The outer wing panels of a survey drone pull off for transport. Design the spar that carries one; we need 120 a year.

Stations are measured from the aircraft's centreline. The joint is at 1,890 mm. Inboard of it the main wing's spar is an open box, 25.4 mm square inside, and free for at least 250 mm. The panel runs out to 2,300 mm, where a winglet has a socket 25.4 mm square and 31.5 mm deep. Ribs in the panel are cut for a 25 mm square section, and the two nearest the joint are bonded to it.

At 2.5 g the panel and winglet lift about 123 N, acting 250 mm outside the joint. A separate tongue sets the panel's angle and takes the lock screw, so this part needs no lock. It gets slid in and out in the field, sometimes with grit about.

A square section fills the socket and is held against turning, so I take stock 25 x 25 mm box in 6061 with a 1 mm wall. It has 0.4 mm of play in the wing's spar, enough to slide by hand.

The bending moment at the joint is 123 x 0.25 = 31 N m. The section modulus is 0.74 cm³, so the stress is 42 MPa against a yield near 276. A solid bar would only add mass at the wing's tip.

The spar reaches 200 mm into the wing. Over that length the moment becomes a pair of forces of about 155 N. The lift itself adds 123 N at the joint, so the tube bears on the mouth of the wing's spar with about 278 N. Even on only 10 mm of the two upright walls that is 14 MPa, which they take. At the other end it runs 30 mm past the panel into the winglet's socket, and 1.5 mm is left there for heat growth. Total length is 640 mm. No holes weaken it, and bonding does the rest. Sawing alone won't do, though. With 0.2 mm of room a side, a burr or grit can jam a square end, and bare aluminium galls on aluminium. So the burrs are taken off, the inboard end has a 0.5 mm chamfer round its outside, and the tube is anodised 20 µm thick, which takes only about 0.02 mm of the play. Where the two ribs are bonded the tube is masked and stays bare, as glue holds poorly on sealed anodising. Grit must still be wiped off before the panel goes on.

The part in OpenSCAD (millimetres):

```openscad
// Tip spar.

$fn = 96;

JOINT_Y = 1890;
TIP_Y = 2300;
JOINER = 25;
TIP_DEPTH = 200;
TIP_WALL = 1;
WINGLET_DEPTH = 30;
LEAD_IN = 0.5;

TIP_SPAR_SPAN = [JOINT_Y - TIP_DEPTH, TIP_Y + WINGLET_DEPTH];

eps = 0.01;

module box_bar(size, y0, y1) {
    translate([-size / 2, y0, -size / 2])
        cube([size, y1 - y0, size]);
}

// Its inboard end is chamfered to slide into the wing's spar. Deburred and anodised, but bare where two ribs are bonded
module tip_spar() {
    y0 = TIP_SPAR_SPAN[0];
    y1 = TIP_SPAR_SPAN[1];
    difference() {
        hull() {
            box_bar(JOINER - 2 * LEAD_IN, y0, y1);
            box_bar(JOINER, y0 + LEAD_IN, y1);
        }
        box_bar(JOINER - 2 * TIP_WALL, y0 - eps, y1 + eps);
    }
}

tip_spar();
```
